On top of a small clamping jaw, an M3 screw sets how far the jaw shuts. A thin lock nut, 5.5 across flats, holds the setting. I need the piece between that nut and the jaw's cap.

The cap's top is flat, 40 wide and 49 deep. Take the set screw as zero: it stands in the middle of the width, 11.5 mm behind the front edge. Two M4 cap screws stand 14.5 mm behind it, 11.5 mm to the left and right, with heads 7 mm in diameter and 4 mm high. The spanner for the lock nut should swing over these heads. The set screw's own head has its underside 6.25 mm above the cap, and must still be able to go down by half a millimetre.

The jaw opens and shuts in every cycle, and the setting must not drift. 200 a year.

The height settles this piece. To let the spanner pass over the M4 heads, the nut must sit at least 4 mm up. Nut and bar together must stay under the set screw's head, 6.25 mm up, with half a millimetre left. A standard thin M3 nut is up to 1.8 mm high: on a 4 mm bar it comes to 5.8 and leaves 0.45, which is 0.05 too little. The nut is therefore faced down to 1.5 mm before it is fitted, and so is any spare; then the two come to 5.5 and leave 0.75.

Mild steel takes the nut's pressure without creeping, which a plastic spacer would not, so the setting stays. It is a flat shape, laser-cut from 4 mm plate; the hole is drilled afterwards, to come out round and square in that thickness. At 3.4 it passes the M3 screw freely, so the thread in the cap alone sets the jaw.

The bar is 34 long and 9 wide, with rounded corners. It stays 3 mm inside the cap at both ends, and its rear edge lies 6.5 mm in front of the M4 heads.

CAD program (CadQuery, mm):

```python
"""Lock bar."""

import cadquery as cq

CLEAR = {2.5: 2.9, 3: 3.4, 4: 4.5, 5: 5.5}
LOCK_BAR = (34, 9, 4)  # the nut on it is faced to 1.5, so that the set screw can still go down

length, width, thickness = LOCK_BAR
result = (
    cq.Workplane("XY")
    .rect(length, width)
    .extrude(thickness)
    .edges("|Z")
    .fillet(2.5)
    .faces(">Z")
    .workplane(origin=(0, 0, thickness))
    .hole(CLEAR[3])
)
```
